Inside a robot's head, one part has to hold a depth camera, a display and the outer shells on a fixed neck. Datum: the top of the neck joint, on the neck's axis.

- Neck: four M3 screws on a 39 mm circle at 45 degrees; cables come up through a 32 mm bore.
- Display, 40 g: back face 51 mm forward, centre 66 mm up.
- Camera, 72 g: back face 71 mm forward, centre 120 mm up.
- Both have M3 threads at ±22.5 mm and a cable plug in the middle of the back.
- Helmet: two posts end 35 mm forward, at ±48 mm, 88 mm up. They take tapping screws from behind.
- Rear cap: needs two fixing points 65 mm behind the axis, at ±24 mm, 96 mm up, for 2.9 mm tapping screws.
- Inside, the head is ±42 mm wide at the floor and ±68 mm at 90 mm up.
- Landings of 2.6 g. 50 a year.

The fixing points lie at five depths, which in sheet metal would mean a bent bracket and a bag of standoffs. Printed in PA12 from powder it is one part, with every standoff grown on.

A 4 mm foot, 56 x 70 mm, sits on the neck with the cable bore through it. From it rises a 4 mm mast, its front face 35 mm forward, so the helmet's posts land straight on it. The mast widens from 50 to 108 mm to reach them. Two 3 mm triangular ribs brace it against nodding at each landing.

Posts 10 mm across carry the display 20 mm and the camera 40 mm ahead of the mast's back face, with long screws passing through from behind. Two 24 x 16 mm windows let the plugs out. Two 8 mm posts run back 96 mm to the cap; they are slender, but hold only a light shell.

The model, in build123d:

```python
"""Head frame. Foot and mast for camera, display, helmet and cap.

Forward is -y and up is +z. The datum, the top of the neck joint on the neck's axis, lies at (0, -15, 623.8).
"""

import math
from build123d import *

BACK = (0, 1, 0)
FRONT = (0, -1, 0)
UP = (0, 0, 1)


def facing(origin, normal, up=UP):
    """The plane at origin that looks along normal, with its y along up."""
    return Plane(origin, x_dir=Vector(up).cross(Vector(normal)), z_dir=normal)


def polar(radius, angle):
    return radius * math.cos(math.radians(angle)), radius * math.sin(math.radians(angle))


def bolt_circle(d, count, start=0):
    return [polar(d / 2, start + 360 * k / count) for k in range(count)]


def pairs(*spots):
    """Each spot and its mirror image."""
    return [(side * x, y) for x, y in spots for side in (1, -1)]


def symmetric(half):
    """A closed outline from its half at x >= 0."""
    return [*half, *((-p[0], *p[1:]) for p in reversed(half) if p[0])]


CLEAR = {2.5: 2.9, 3: 3.4, 4: 4.5, 5: 5.5, 6: 6.6}
TAPPING_PILOT = 2.3
WALL = 1.8  # printed shells
BOSS_D = 10
CAMERA = (90, 25, 25)
CAMERA_SCREWS = pairs((22.5, 0))
NECK_Y = -15
NECK_BORE = 32
NECK_SCREWS = bolt_circle(39, 4, 45)
HEAD_Z = 622
BROW_Z = 744
BROW_Y = -116
GLASS_T = 2
HEAD_CAMERA_Y = BROW_Y + GLASS_T + 3 + CAMERA[1]
SCREEN_Z = 690
DISPLAY_Y = -66
MAST_Y, MAST_T, HEAD_CAP_Y, HEAD_FOOT_T = -46, 4, 50, 4
HELMET_SCREWS, HEAD_CAP_SCREWS = pairs((48, 712)), pairs((24, 720))


def outline(corners, radius=0):
    """A face inside corners (x, y) or (x, y, radius)."""
    points, turns = [Vector(*c[:2]) for c in corners], []
    for k, (corner, p) in enumerate(zip(corners, points)):
        r = corner[2] if len(corner) > 2 else radius
        a, b = (points[k - 1] - p).normalized(), (points[(k + 1) % len(points)] - p).normalized()
        half = math.radians(a.get_angle(b)) / 2
        turns.append((p + a * (r / math.tan(half)), p + (a + b).normalized() * (r / math.sin(half) - r), p + b * (r / math.tan(half))) if r else (p,))
    edges = []
    for before, turn in zip(turns[-1:] + turns, turns):
        edges += [Edge.make_line(before[-1], turn[0]), *([Edge.make_three_point_arc(*turn)] if len(turn) > 1 else [])]
    face = Face(Wire(edges))
    return face if face.normal_at().Z > 0 else -face


def posts(plane, spots, d, height, mode=Mode.ADD):
    """Round posts that stand on a plane."""
    with Locations(*(plane.location * Pos(*spot) for spot in spots)):
        Cylinder(d / 2, height, align=(Align.CENTER, Align.CENTER, Align.MIN), mode=mode)


def drilled(plane, spots, d, depth):
    posts(plane.offset(-depth), spots, d, depth, Mode.SUBTRACT)


def across(x):
    return Plane.YZ.offset(x)


foot, mast = Plane((0, NECK_Y, HEAD_Z + WALL)), facing((0, MAST_Y, 0), FRONT)
with BuildPart() as part:
    with BuildSketch(foot):
        RectangleRounded(56, 2 * (NECK_Y - MAST_Y + MAST_T), 3)
        Circle(NECK_BORE / 2, mode=Mode.SUBTRACT)
    extrude(amount=HEAD_FOOT_T)
    with BuildSketch(mast):
        add(outline(symmetric([(25, HEAD_Z + WALL, 0), (54, 704, 6), (54, 718, 6), (32, BROW_Z + 10, 6)])))
        with Locations((0, SCREEN_Z), (0, BROW_Z - 2)):
            RectangleRounded(24, 16, 4, mode=Mode.SUBTRACT)
    extrude(amount=MAST_T)
    for side in (1, -1):
        with BuildSketch(across(side * 22)):
            add(outline([(MAST_Y, HEAD_Z + 4), (NECK_Y + 25, HEAD_Z + 4), (MAST_Y, SCREEN_Z - 10)]))
        extrude(amount=side * 3)
    for z, face in ((SCREEN_Z, DISPLAY_Y), (BROW_Z, HEAD_CAMERA_Y)):
        spots = [(x, z) for x, _ in CAMERA_SCREWS]
        posts(mast, spots, BOSS_D, MAST_Y - face)
        posts(mast, spots, CLEAR[3], MAST_Y - face, Mode.SUBTRACT)
    posts(facing((0, MAST_Y, 0), BACK), HEAD_CAP_SCREWS, 8, HEAD_CAP_Y - MAST_Y)
    drilled(facing((0, HEAD_CAP_Y, 0), BACK), HEAD_CAP_SCREWS, TAPPING_PILOT, 12)
    posts(mast, HELMET_SCREWS, CLEAR[3], MAST_T, Mode.SUBTRACT)
    posts(foot, NECK_SCREWS, CLEAR[3], HEAD_FOOT_T, Mode.SUBTRACT)

result = part.part
```
